To aim filler wire at a laser weld, an operator slides and tilts a wire guide with an 8 mm round shank. The part between guide and support must let the shank slide and lock it, and must itself tilt and lock against the flat side of a 10 mm square, round-ended link, on an M4 screw threaded into that link 15 mm from the shank's axis. That axis stays in the plane of the link's middle, 5 mm from the flat side. It sits near the weld, must conduct between guide and link, and 1,200 are needed per year.

Two separate adjustments need two separate screws, so the part is a small block with a lug. The block is 12 mm long along the guide and has 3 mm of metal round the 8 mm reamed hole on its plain sides. On the lug's side the metal is 7 mm deep, enough thread for an M4 set screw that locks the shank.

The lug is 6 mm thick and lies flat on the link's side, with a 4.5 mm hole for the pivot screw. The block ends 8 mm short of the pivot, and the 2 mm rounding in the inner corner ends 6 mm short. The link's end, with its corners rounded to 4 mm, reaches 5.4 mm from the pivot, and the screw has 0.25 mm of play in its hole, so the link clears the rounding by 0.3 mm even with that play. A 2.5 mm rounding would end only 5.5 mm short, and the link could ride on it as it tilts.

The whole outline is one profile, milled from 6061 plate, with the inner corner rounded for the cutter. It stays bare so that current can pass.

CAD program (build123d, mm):

```python
"""Wire holder."""

from types import SimpleNamespace as Sizes
from build123d import *

def left(x, y, z):
    return Plane((x, y, z), (1, 0, 0), (0, 1, 0))


CLEAR = {3: 3.4, 4: 4.5, 5: 5.5, 6: 6.6, 8: 9, 10: 11, 16: 18}
LINK = 10
GUIDE = 8
HOLDER = Sizes(reach=15, half=7, lug=6, thick=12)  # guide to pivot; the guide's axis to the block's plain sides; the lug beside the link; along the guide
GUIDE_SCREW, HOLDER_SCREW = (left(x, LINK / 2 + HOLDER.lug, 0) for x in (0, HOLDER.reach))


def outline(points):
    """A face with corners (u, v), or (u, v, radius) where they are rounded."""
    with BuildSketch() as shape:
        Polygon(*[p[:2] for p in points], align=None)
        for u, v, radius in (p for p in points if len(p) > 2):
            fillet(shape.vertices().sort_by_distance((u, v, 0))[0], radius)
    return shape.sketch


def rod(plane, d, low, high):
    """A cylinder on the plane's normal."""
    return Solid.make_cylinder(d / 2, high - low, (Plane(plane) if isinstance(plane, Location) else plane).offset(low))


def cut(*tools):
    """Takes solids, or lists of them, from the part that is being built."""
    add([solid for tool in tools for solid in (tool if isinstance(tool, list) else [tool])], mode=Mode.SUBTRACT)


def holder_outline():
    """Along the guide, which is the origin; the lug lies beside the link, whose end turns clear of the inner corner's rounding."""
    h, side, end = HOLDER.half, LINK / 2, HOLDER.reach + HOLDER.thick / 2
    return [(-h, -h, 3), (h, -h, 3), (h, side, 2), (end, side, 1), (end, side + HOLDER.lug, 1), (-h, side + HOLDER.lug, 3)]


with BuildPart() as holder:
    with BuildSketch():
        add(outline(holder_outline()))
        Circle(GUIDE / 2, mode=Mode.SUBTRACT)
    extrude(amount=HOLDER.thick / 2, both=True)
    cut(rod(GUIDE_SCREW, 4, -GUIDE_SCREW.origin.Y, 0), rod(HOLDER_SCREW, CLEAR[4], -HOLDER.lug, 0))

result = holder.part
```
